Please design the seat for a 6204 ball bearing in the end shield of a vibration motor. The bearing's outer ring is 47 in diameter and 14 wide, and is pressed in from one end. At the other end it stops on the shield itself.

The shield is cast aluminium. Its hub, 63 across, will be cast round your part, which must never turn or creep in it. The load is 1.4 kN and travels round the outer ring at 2,960 rpm, so the ring must stay tight up to 90 °C. Two go in each motor, 6,000 a year.

A load that travels round the outer ring makes it creep unless it is pressed in. The bore is 46.97, which gives 0.03 of interference. In bare aluminium that would be gone at 90 °C: 47 mm x 11 millionths x 70 K is 0.036. So the seat is structural steel S355, which expands with the bearing.

It is turned from tube, 14 long to match the ring, with an outside of 55. That leaves a wall of 4, and about 4 of aluminium round it in the hub. A groove 3 wide and 1 deep round the middle fills with aluminium and stops the liner from sliding out. The outside is knurled on the lathe against turning. A 0.5 chamfer at the mouth leads the bearing in.

Bore and chamfer are drawn as finished, but they can't be finished before casting. The aluminium shrinks on the liner as it cools and can squeeze the bore by some 0.02, which is most of the fit. So the liner goes to the foundry with its bore at 46.5, and is skimmed to 46.97 and chamfered in the cast shield, in one setting with the shield's spigot so that the two run true.

CAD program (FreeCAD, mm):

```python
"""Bearing liner."""

import FreeCAD as App
import Part
from FreeCAD import Vector

BEARING_D = 47
BEARING_W = 14
SEAT_D = BEARING_D - 0.03  # P6: the load goes round the outer ring, so it is the tight one
LINER_D, LINER_GROOVE_W, LINER_GROOVE_H = 55, 3, 1  # a knurled steel seat, cast in, keeps that fit when hot
CHAMFER = 0.5


def liner_form():
    """The liner's outside, from its mouth at z = 0."""
    base = Vector(0, 0, (BEARING_W - LINER_GROOVE_W) / 2)
    groove = Part.makeCylinder(LINER_D / 2 + LINER_GROOVE_H, LINER_GROOVE_W, base).cut(
        Part.makeCylinder(LINER_D / 2 - LINER_GROOVE_H, LINER_GROOVE_W, base)
    )
    return Part.makeCylinder(LINER_D / 2, BEARING_W).cut(groove)


seat = Part.makeCylinder(SEAT_D / 2, BEARING_W)
mouth_r = SEAT_D / 2 + CHAMFER
countersink = Part.makeCone(mouth_r, 0, mouth_r)

result = liner_form().cut(seat).cut(countersink)
Part.show(result)
```
